A crane's inner arm is a level beam with an upright leg under it. Two of your plates, one on each side, have to make them a stiff triangle. That's 400 a year.

Measure x from the slew axis (negative toward the tip) and y from the beam's middle. The beam is 160 high. The leg is 100 wide, centred at x = -245, and ends on a foot at y = -890. Both are 80 thick. Spacers with M10 threads pass through the beam at x = -174, -347 and -1055, each at y = -29 and 45, and through the leg at y = -124, -688, -771 and -854. Three 32 mm rollers between the plates catch slack rope; their axes are at y = 100, x = -245, -600 and -955. The taut rope runs at y = 168.

The foot is pushed outward with up to 6 kN and, with the jib folded, sideways with up to 1.8 kN. Stay clear of the head (x = -110) and the bumpers (x = -1250).

The push on the foot has to reach the beam, and the straightest way is a 45° brace. I cut beam strip, brace and leg strip as one flat piece of 6 mm S235, so the laser makes the whole joint and nothing is bent or welded.

The brace meets the leg a little above the foot, so it carries about 5 kN in each plate. It is 153 mm wide, and 103 beside its 50 mm windows, which makes 8 MPa. Buckling matters more than strength, so eleven further bolt holes along the brace take spacers that tie the two plates together.

The plate runs from x = -141 to -1090 and stops 8 mm above the foot. The sharp inner corner between brace and beam has a 20 mm radius. Three ears rise to y = 120, 4 mm over the rollers, so a slack rope can't slip off sideways. Windows take out 0.9 kg. The sideways push is to be tested.

The part in CadQuery (millimetres):

```python
"""Side plate. Drawn in the arm's plane: x from the slew axis, y from the beam's middle.
The sizes below give heights as z from the floor, where the beam's middle is at 2870; level() turns them into y."""

import cadquery as cq

CLEAR = {3: 3.4, 4: 4.5, 5: 5.5, 6: 6.6, 8: 9, 10: 11, 12: 13.5}  # ISO 273 medium
BEAM_H = 160
BEAM_Z = 2870
BEAM_TOP, BEAM_UNDER = BEAM_Z + BEAM_H / 2, BEAM_Z - BEAM_H / 2
UPRIGHT_W = 100
UPRIGHT_X = -245
PLATE_T = 6  # side plates
PLATE_ROOT, PLATE_NOSE, PLATE_FOOT = -141, -1090, 1988
KNEE, WINDOW_R = 100, 20
BRACE_W = 216  # the 45 degree brace, measured level
BRACE = PLATE_NOSE + BEAM_UNDER  # x + z along its lower edge
EARS = [UPRIGHT_X - 355 * k for k in range(3)]  # they carry the rope rollers
EAR_W, EAR_H, EAR_SLOPE = 38, 40, 5
BEAM_WINDOW_D, BEAM_WINDOWS = 75, [(-478 - 173 * k, BEAM_Z + 5) for k in range(3)]
BRACE_WINDOW_D, BRACE_WINDOWS = 50, [(x, BRACE + BRACE_W / 2 - x) for x in (-489, -642, -795)]
SPACER_D = 20
BEAM_BOLTS = [(x, BEAM_Z + 8 + z) for x in (-174, -347, -1055) for z in (-37, 37)]
UPRIGHT_BOLTS = [(UPRIGHT_X, z) for z in (2016, 2099, 2182, 2746)]
BRACE_BOLTS = ([(x, BEAM_UNDER - SPACER_D / 2 - 1) for x in (-347, -901, -1028)]
               + [(x, BRACE + 28 - x) for x in (-395, -471, -617, -768, -966)]
               + [(x, BRACE + BRACE_W - 42 - x) for x in (-378, -527, -683, -821)])
EAR_BOLTS = [(x, BEAM_TOP + EAR_H / 2) for x in EARS]
PLATE_BOLTS = BEAM_BOLTS + UPRIGHT_BOLTS + BRACE_BOLTS + EAR_BOLTS

front, back, upper = UPRIGHT_X - UPRIGHT_W / 2, UPRIGHT_X + UPRIGHT_W / 2, BRACE + BRACE_W
outline = [(PLATE_ROOT, BEAM_TOP), (PLATE_NOSE, BEAM_TOP), (PLATE_NOSE, BEAM_UNDER), (BRACE - PLATE_FOOT, PLATE_FOOT), (back, PLATE_FOOT),
           (back, upper - front), (front, upper - front), (upper - BEAM_UNDER, BEAM_UNDER), (front - 10 - KNEE, BEAM_UNDER),
           (front - 10, BEAM_UNDER - KNEE), (back, BEAM_UNDER - KNEE), (back, BEAM_UNDER), (PLATE_ROOT, BEAM_UNDER)]
level = lambda points: [(x, z - BEAM_Z) for x, z in points]

plate = (
    cq.Workplane("XY")
    .polyline(level(outline)).close()
    .extrude(PLATE_T)
    .edges("|Z")
    .edges(cq.selectors.NearestToPointSelector((upper - BEAM_UNDER, -BEAM_H / 2, PLATE_T / 2)))
    .fillet(WINDOW_R)
)
for x in EARS:
    foot, tip = EAR_W / 2 + EAR_SLOPE, EAR_W / 2
    ear = (
        cq.Workplane("XY", origin=(x, BEAM_H / 2, 0))
        .polyline([(-foot, 0), (foot, 0), (tip, EAR_H), (-tip, EAR_H)]).close()
        .extrude(PLATE_T)
    )
    plate = plate.union(ear)
plate = plate.edges("|Z").edges(">Y").fillet(6)

for centres, d in ((BEAM_WINDOWS, BEAM_WINDOW_D), (BRACE_WINDOWS, BRACE_WINDOW_D), (PLATE_BOLTS, CLEAR[10])):
    holes = cq.Workplane("XY").pushPoints(level(centres)).circle(d / 2).extrude(PLATE_T)
    plate = plate.cut(holes)

result = plate
```
